We need a rear cover for the robot's joint actuator, 240 a year. It protects the driver board and must come off without unplugging anything inside.

Datum: the rear face of the board carrier, 100 mm in diameter; depths run rearward, and angles clockwise as seen from the rear.
- Six M3 screws on a 94.5 mm circle, one of them at 180°.
- Three carrier posts end on a 76.9 mm circle and centre the cover.
- The board's sockets reach 12.5 mm deep.
- At 180° two cable plugs leave sideways, together 30 mm wide and 5.4 mm high, centred 9.8 mm deep.
- At 90° two flat motor leads, 1.5 and 0.6 mm thick, cross the joint face side by side in a band 12 mm wide. A recess 0.75 mm deep in the carrier takes half of the thicker one.
- On some actuators a bracket with an 81 mm opening rests on the cover's rim, 2 mm deep.
- Two actuators may stand back to back, with the plane between them 18 mm deep.

Indoor use, light knocks.

The cover is a round cup with one side opening, so I turn it from 6061 and mill the rest.

The cup is 80 mm outside, which passes the bracket's 81 mm opening. Its 1.5 mm wall leaves a 77 mm bore, 0.1 mm over the posts, so they centre it. The inside is 13 mm deep and clears the sockets by 0.5 mm. With a 1.5 mm floor the cover ends at 14.5 mm, 3.5 mm short of the plane between two actuators.

The rim is 100 mm across and 2 mm thick, as the bracket needs, with six 3.4 mm holes.

One slot of 37 x 6 mm passes both plugs with 0.3 mm above and below. No connector is fixed to the cover, so it lifts straight off once these two plugs are drawn and its screws and any bracket are off. Back to back, two covers stand only 7 mm apart and each must travel 12.5 mm to clear the sockets, so there one actuator has to come out first.

Where the motor leads cross, a recess 14 mm wide and 0.75 mm deep takes the other half of the thicker one. Cover and carrier then close on that lead without squeezing it, so they won't take a pull on it. The thinner lead has 0.9 mm of play; a strip of soft foam tape 1.5 mm thick must go over it before the cover is screwed on.

CAD program (OpenSCAD, mm):

```openscad
// Drive cover. z = 0 is the actuator's mounting face and +z its output; the brief's datum lies at z = -34, and depth runs toward -z.

$fn = 96;
eps = 0.01;

CLEAR = 3.4;
LEAD_IN = 0.3;

SOCKET_H = 5.4; // XT30 2+2
PLUG_L = 12; // length of the plug beyond the socket
DRIVE_D = 100;
BODY_L = 36;
CAP_D = 80;
DRIVE_L = 48.5;
COVER_Z = -34;
COVER_PCD = 94.5;
COVER_ANGLES = [0:60:300];
BOARD_Z = -41.1;
CAP_WALL = 1.5;
WINDOW_L = 37;
WINDOW_H = 6;
CAP_BORE = CAP_D - 2 * CAP_WALL;
LEAD_ANGLE = 90;
LEAD_D = 1.5;
PLUG_SLOT = [24, 6.2];
// recess for the motor leads: width and length, and how far out its middle lies
CHANNEL = [14, 24];
CHANNEL_R = 35;
DRIVE_MOUTHS = [[-34, -8], [-34, 8]];
SOCKET_Z = BOARD_Z - SOCKET_H / 2;
COVER_SECTION = [
    [CAP_BORE / 2, COVER_Z, LEAD_IN],
    [DRIVE_D / 2, COVER_Z],
    [DRIVE_D / 2, -BODY_L, LEAD_IN],
    [CAP_D / 2, -BODY_L],
    [CAP_D / 2, -DRIVE_L, 0.8],
    [0, -DRIVE_L],
    [0, CAP_WALL - DRIVE_L],
    [CAP_BORE / 2, CAP_WALL - DRIVE_L]
];

function polar(r, angle) = [r * cos(angle), r * sin(angle)];

// The corner points of a turned section, with its chamfers cut.
function chamfered(section) =
    let (n = len(section))
    [for (i = [0:n - 1])
        let (corner = section[i], c = [corner[0], corner[1]])
        each len(corner) == 2
            ? [c]
            : [for (other = [section[(i + n - 1) % n], section[(i + 1) % n]])
                let (o = [other[0], other[1]])
                c + (o - c) * corner[2] / norm(o - c)]];

module rounded_rectangle(size, r) {
    offset(r = r)
        square([size[0] - 2 * r, size[1] - 2 * r], center = true);
}

module slot(length, height) {
    hull()
        for (side = [-1, 1])
            translate([side * (length - height) / 2, 0])
                circle(d = height);
}

difference() {
    rotate_extrude($fn = 192)
        polygon(chamfered(COVER_SECTION));

    // recess for the motor leads
    translate([0, 0, COVER_Z - LEAD_D / 2])
        linear_extrude(LEAD_D / 2 + eps)
            translate(polar(CHANNEL_R, LEAD_ANGLE))
                rounded_rectangle(CHANNEL, PLUG_SLOT[1] / 2);

    // window for the plugs
    translate([DRIVE_MOUTHS[0][0] + 1 - PLUG_L, 0, SOCKET_Z])
        rotate([90, 0, 90])
            linear_extrude(PLUG_L)
                slot(WINDOW_L, WINDOW_H);

    // screw holes
    for (a = COVER_ANGLES)
        translate(polar(COVER_PCD / 2, a))
            translate([0, 0, -BODY_L - eps])
                cylinder(d = CLEAR, h = BODY_L + COVER_Z + 2 * eps);
}
```
